On each crank of a reducer, needle cages run beside tapered bearings. Something must separate the two and keep the cage in place.

1. The part sits on a 14 mm journal, against a shoulder with a 0.5 mm fillet.
2. There is 1 mm between the shoulder and the bearing's cone. The cone's face is 24 mm across.
3. The cage's body spans 25.3 to 29.8 mm in diameter. It orbits 1 mm off the journal's axis and rubs lightly, in grease.
4. Half its thickness enters a housing bore of 30 mm, which it mustn't touch.
5. The quantity is 12,000 a year.

A plain flat ring does this job. With 12,000 a year it is blanked from hardened spring steel strip, which withstands the cage's rubbing, and ground on both faces to 1 mm so that it seats squarely between shoulder and cone.

The bore is 15.2 mm. The fillet's toe is 15 mm across, so the ring centres on it and still lies flat on the shoulder.

The outside is 28.5 mm. That overlaps the cage's body by 1.6 mm a side, or 0.6 where the orbit carries the cage outward. It also leaves 0.75 mm to the 30 mm housing bore. Both faces are alike, so it can't be fitted the wrong way round.

CAD program (FreeCAD, mm):

```python
"""Crank washer."""

import FreeCAD as App
import Part
from FreeCAD import Vector

WASHER_D, WASHER_BORE, WASHER_T = 28.5, 15.2, 1
outside = WASHER_D
bore = WASHER_BORE
thickness = WASHER_T

ring = Part.makeCylinder(outside / 2, thickness)
ring = ring.cut(Part.makeCylinder(bore / 2, thickness))

result = ring
Part.show(result)
```
